We need a back for the small loudspeaker in a robot's face: it must close off the air behind the speaker and press it forward on to a foam ring, squeezed from 1.5 to 1 mm.

Datum is the speaker's axis and the plane where two bosses on the face end, 19 mm to each side, for 2.2 mm screws from behind. The speaker's flange is 28 mm across and 2.5 mm thick, and its back must sit 1.7 mm in front of that plane. Its magnet, 16 mm across, reaches 4 mm behind the flange. Two 1 mm wires leave to the rear.

Below the speaker the head's wall closes in: it is 17.3 mm from the axis at the plane, but only 13.4 mm away 7.5 mm further back. Above, the display's edge lies 17.5 mm off. Quantity: 500 a year.

The head's wall sets the shape. The cup narrows toward its floor, from 27.5 mm across at the screw plane to 24.5 mm at 7.5 mm behind it, which leaves about 1 mm to the wall there. I mould it in ABS, mostly 1.5 mm thick, and the taper also lets it leave the mould.

A wider collar in front takes the speaker 1.3 mm deep with 0.3 mm of play all round. Its ledge bears on the flange's edge, so the cup's two screws squeeze the foam and nothing presses on the magnet. The ears are 2 mm thick and 7 mm wide and lie flat on the bosses.

The wires leave by a 2.5 mm hole in the floor, sealed with silicone, since a leak there would join the air behind the speaker to the head's. The cup holds less than 3.4 cm³ of air, so bass will be weak; speech matters more here.

The part in CadQuery (millimetres):

```python
"""Speaker cup. z runs forward along the speaker's axis, y points up, and the plane where the bosses end lies at z = 37.5 (carrier_u)."""

import cadquery as cq

face_u = 45
small_clear = 2.6
face_t = 2
tape_t = 0.5
foam_fitted = 1
display = (120.7, 75.8, 4)
wall_u = face_u - face_t
display_back = wall_u - tape_t - display[2]
carrier_u = display_back - foam_fitted
speaker_d = 28
speaker_rim = 2.5
speaker_mesh = (31, 0.3)
cup_u, cup_floor_d, cup_wall, ear_t, cup_screws, cup_lead = 30, 24.5, 1.5, 2, [(-19, 0), (19, 0)], (-7, 4)


def hole(d, start, end, spots=((0, 0),)):
    return cq.Workplane("XY").workplane(offset=start).pushPoints(spots).circle(d / 2).extrude(end - start)


def turned(outline):
    """Revolves an outline of (radius, z) about z."""
    return cq.Workplane("XZ").polyline(outline).close().revolve(360, (0, 0, 0), (0, 1, 0))


mesh_u = wall_u - speaker_mesh[1]
speaker_u = mesh_u - foam_fitted - speaker_rim

# Closes the speaker's back and presses it on to its gasket
r, rim, floor, top = speaker_d / 2, speaker_mesh[0] / 2, cup_floor_d / 2, speaker_u + 1.3
ears = (
    cq.Workplane("XY")
    .workplane(offset=carrier_u)
    .slot2D(cup_screws[1][0] - cup_screws[0][0] + 7, 7)
    .extrude(-ear_t)
)
part = (
    turned([(0, cup_u), (floor, cup_u), (r - 0.25, carrier_u), (rim, carrier_u), (rim, top), (0, top)])
    .union(ears)
    .cut(turned([(0, cup_u + cup_wall), (floor + 0.3 - cup_wall, cup_u + cup_wall), (r - cup_wall, speaker_u), (r + 0.3, speaker_u), (r + 0.3, top), (0, top)]))
)
part = part.faces("|Z").faces(">Z[1]").edges().fillet(cup_wall / 2)
part = part.cut(hole(2.5, cup_u, cup_u + cup_wall, [cup_lead]))  # for the speaker's lead, which is sealed in with silicone
part = part.cut(hole(small_clear, cup_u, carrier_u, cup_screws))

result = part
```
